The wire feeder's metal frame carries welding voltage, up to 80 V, and stands on an earthed steel bracket. Keep the two apart electrically.

Take the middle of the frame's foot along the wire as X 0, and its back face as Y 0. The foot covers X ±60 and Y 0 to 40. Two M6 screws come up through the bracket into the frame at X ±20, Y 16; they are already insulated where they pass the bracket. The bracket's top begins to bend down at X 69 and at Y 30.

Grinding dust settles on everything and conducts. The joint must stay tight under the screws and the pull of the torch cable. The place is shaded from the arc. Each robot has one feeder; we make 2,000 a year.

Conducting dust is the real risk, so the path along the surface counts for more than the thickness. The pad reaches 10 mm past the foot on all sides: 140 × 60 mm overall, with 10 mm corner radii. Dust then has to bridge 10 mm across and 4 mm down, 14 mm in all, between frame and bracket.

It overhangs the bracket's bends, by 1 mm at X 69 and by 20 mm at Y 30. Both screws clamp it on the flat.

The material is 4 mm acetal sheet. It insulates, takes up little moisture, and is stiff enough to stay clamped. At 80 V, 4 mm is ample through the solid.

The shape is flat with two 6.6 mm holes for the M6 screws, so it is laser-cut and needs no tool.

The model, in FreeCAD:

```python
"""Feeder pad."""

import FreeCAD as App
import Part
from FreeCAD import Vector

PAD_T = 4
FRAME_HALF = 60
FRAME_DEPTH = 40
FRAME_SCREWS = [(-20, 16), (20, 16)]
PAD_MARGIN = 10

pad = Part.makeBox(
    2 * (FRAME_HALF + PAD_MARGIN),
    FRAME_DEPTH + 2 * PAD_MARGIN,
    PAD_T,
    Vector(-FRAME_HALF - PAD_MARGIN, -PAD_MARGIN, 0),
)
upright = [e for e in pad.Edges if e.BoundBox.ZLength > PAD_T / 2]
pad = pad.makeFillet(PAD_MARGIN, upright)

screws = [Part.makeCylinder(6.6 / 2, PAD_T + 2, Vector(x, y, -1)) for x, y in FRAME_SCREWS]
pad = pad.cut(screws)

result = pad
Part.show(result)
```
